The top of a transport robot lifts off for service, and four of these parts must guide the lower edge of its ABS wall back to the same place each time and hold it there against a 200 N kick. Each one works over a 10.6 mm hole in a 5 mm steel base plate, 264 mm from the robot's vertical axis, while the wall's inner face stands at 283 mm from that axis and leans in by 1°; the top's weight is carried elsewhere and must not come down on these parts, and 400 are needed a year.

What is needed is a peg for the hole and a pad for the wall. The pad is 26 mm wide and 16 mm high, and its outer end is curved and leaning like the wall, so about 4 cm² of it can be cemented. ABS bonds well to the ABS wall. Printing gives that fitted face without a tool.

The peg is 10 mm thick, with 0.6 mm of play in the hole, and 13 mm long. Its last 5 mm taper to half the diameter and find the hole as the top comes down.

The block is set to sit 1 mm above the plate, so it carries no weight. If the whole 200 N bears at the plate's lower edge, 6 mm below the block, the peg sees 200 × 6 / 98 = 12 MPa. That acts across the printed layers, so it should be tested.

The part in CadQuery (millimetres):

```python
"""Cover block. The origin is on the peg's axis at the pad's underside, 264 from the robot's axis and 1 above the plate; x points out to the wall, and z up."""

import math
import cadquery as cq

RADIUS = 286
BELT = 128
WALL = 3
DRAFT = 1  # degrees by which the wall leans in; BELT is the height of the plate's underside


def tan(angle):
    return math.tan(math.radians(angle))


BLOCK_W, BLOCK_H, BLOCK_IN, BLOCK_SCREW_R = 26, 16, 255, 264  # the last two are radii from the robot's axis: the pad's inner end, and the peg
BLOCK_LIFT, BLOCK_PEG = 1, 13  # the top rests on the side frames, and its blocks only locate its hem
PEG_D = 10
PEG_TIP = 5


def block(z):
    """A block at +x that is bonded to a cover's inner face; it stands at height z."""
    axis = cq.Plane(origin=(-BLOCK_SCREW_R, 0, 0), xDir=(-1, 0, 0), normal=(0, 0, 1))
    room = (
        cq.Workplane(axis)
        .circle(RADIUS - WALL - (z - BELT) * tan(DRAFT))
        .extrude(BLOCK_H, taper=DRAFT)
    )
    return (
        cq.Workplane("XY", origin=(BLOCK_IN - BLOCK_SCREW_R, 0, 0))
        .box(2 * BLOCK_W, BLOCK_W, BLOCK_H, centered=(False, True, False))
        .edges("|Z")
        .fillet(4)
        .intersect(room)
    )


def peg(length):
    """A peg down along z whose tip tapers."""
    return (
        cq.Workplane("XZ")
        .polyline([(0, 0), (PEG_D / 2, 0), (PEG_D / 2, PEG_TIP - length), (PEG_D / 4, -length), (0, -length)])
        .close()
        .revolve(360, (0, 0, 0), (0, 1, 0))
    )


BASE_T = 5
BASE_Z = BELT
FLOOR = BASE_Z + BASE_T

result = block(FLOOR + BLOCK_LIFT).union(peg(BLOCK_PEG))
```
